An upright spindle is driven from below by a gearbox. One part should hold the spindle's bearings in, guard the coupling and line the gearbox up with the spindle.

Depths are below the lower face of the bearings' outer ring, on the spindle axis:
- housing: bore 55, end face at 2.5, four M4 threads on a 64 circle
- bearing nut 45 in diameter, down to 7; spindle thread to 8
- spindle neck 22 in diameter, 8 to 13.5
- turning coupling 40 in diameter, 13.5 to 63.5; its clamp screw must be reached from one side at 22, 13 mm off the axis, and its spider seen at 38.5
- gearbox plate: top at 61, bore 50; the gearbox's own spigot fills that bore from 66 on

The outer rings must be clamped at any width within their tolerance. Spool, coil and spindle weigh down with about 70 N. Wire dust about; 50 a year. The machine stands inside a fence, whose switch must be shut before a drive starts.

Lining up is the hard part, so everything is one piece of C45, turned from bar with its spigot true to its skirt.

The spigot, 54.98 mm in diameter, enters the housing and presses on the outer ring. It is 3 mm long while the housing ends at 2.5 mm, so the flange stays 0.5 mm off the housing and the four M4 screws always clamp the ring.

A 49 mm recess clears the nut. The 3 mm floor closes round the neck with a gap of 0.25 mm, which keeps dust out without rubbing.

The skirt has a 44 mm bore, 2 mm clear of the coupling, and a wall of 3 mm. At 49.98 mm outside it enters the gearbox plate by 4 mm and ends 1 mm short of the gearbox's spigot. Two 10 mm holes on one side lead to the clamp screw and show the spider. A fingertip could reach the coupling through them, 5 mm in, so there it is the shut fence that keeps hands off while it turns.

CAD program (FreeCAD, mm):

```python
"""Bearing cover. z points up from the flange's lower face, which lies 12.5 below the lower face of the bearings' outer ring."""

from math import cos, radians, sin
import FreeCAD as App
import Part
from FreeCAD import Vector

CLEARANCE = {3: 3.4, 4: 4.5, 5: 5.5, 6: 6.6, 8: 9}
BEARING_7006 = (30, 55, 13)
SERVO_SPIGOT = 50
slip = 0.02  # off the shaft of a locating fit
edge = 0.5  # broken edge
deck_t = 15
post_h = 80
spacer_l = 8
abutment_d = 49
bearing_stack = 2 * BEARING_7006[2] + spacer_l
nut_t = 7
cover_d = 74
cover_t = 9.5
cover_spigot = 3
cover_floor = 3
cover_circle = 64
skirt_d, skirt_bore, skirt_pilot, skirt_hole = SERVO_SPIGOT - slip, 44, 4, 10  # the skirt centres the gearbox plate on the spindle
neck_d, neck_l, neck_gap = 22, 5.5, 0.25
drive_l = 20.5
spindle_end = -bearing_stack - nut_t - 1 - neck_l - drive_l
coupling_l = 50
coupling_hub = 17
cover_z, coupling_z = -bearing_stack - cover_spigot - cover_t, spindle_end + drive_l - coupling_l
skirt_l = cover_z + deck_t + post_h + skirt_pilot


def circle(d, start=45):
    """Four places on a bolt circle."""
    return [(d / 2 * cos(radians(a)), d / 2 * sin(radians(a))) for a in range(start, start + 360, 90)]


skirt_hole_places = [
    Vector(13, 5, coupling_z - cover_z + coupling_l - coupling_hub / 2),
    Vector(0, 0, coupling_z - cover_z + coupling_l / 2),
]

spigot = BEARING_7006[1] - slip
top = cover_t + cover_spigot
neck_bore = neck_d + 2 * neck_gap

# half section (radius, height), with the broken edges
points = [
    (skirt_bore / 2 + edge, -skirt_l),
    (skirt_d / 2 - edge, -skirt_l),
    (skirt_d / 2, -skirt_l + edge),
    (skirt_d / 2, 0),
    (cover_d / 2 - edge, 0),
    (cover_d / 2, edge),
    (cover_d / 2, cover_t - edge),
    (cover_d / 2 - edge, cover_t),
    (spigot / 2, cover_t),
    (spigot / 2, top - edge),
    (spigot / 2 - edge, top),
    (abutment_d / 2, top),
    (abutment_d / 2, cover_floor),
    (neck_bore / 2, cover_floor),
    (neck_bore / 2, 0),
    (skirt_bore / 2, 0),
    (skirt_bore / 2, -skirt_l + edge),
]
section = Part.Face(Part.makePolygon([Vector(r, 0, h) for r, h in points + points[:1]]))
cover = section.revolve(Vector(0, 0, 0), Vector(0, 0, 1), 360)

holes = [Part.makeCylinder(CLEARANCE[4] / 2, cover_t + 2, Vector(x, y, -1)) for x, y in circle(cover_circle, 0)]
# way to the upper hub's screw, and sight of the spider
holes += [Part.makeCylinder(skirt_hole / 2, skirt_d, place, Vector(0, 1, 0)) for place in skirt_hole_places]

result = cover.cut(holes)
Part.show(result)
```
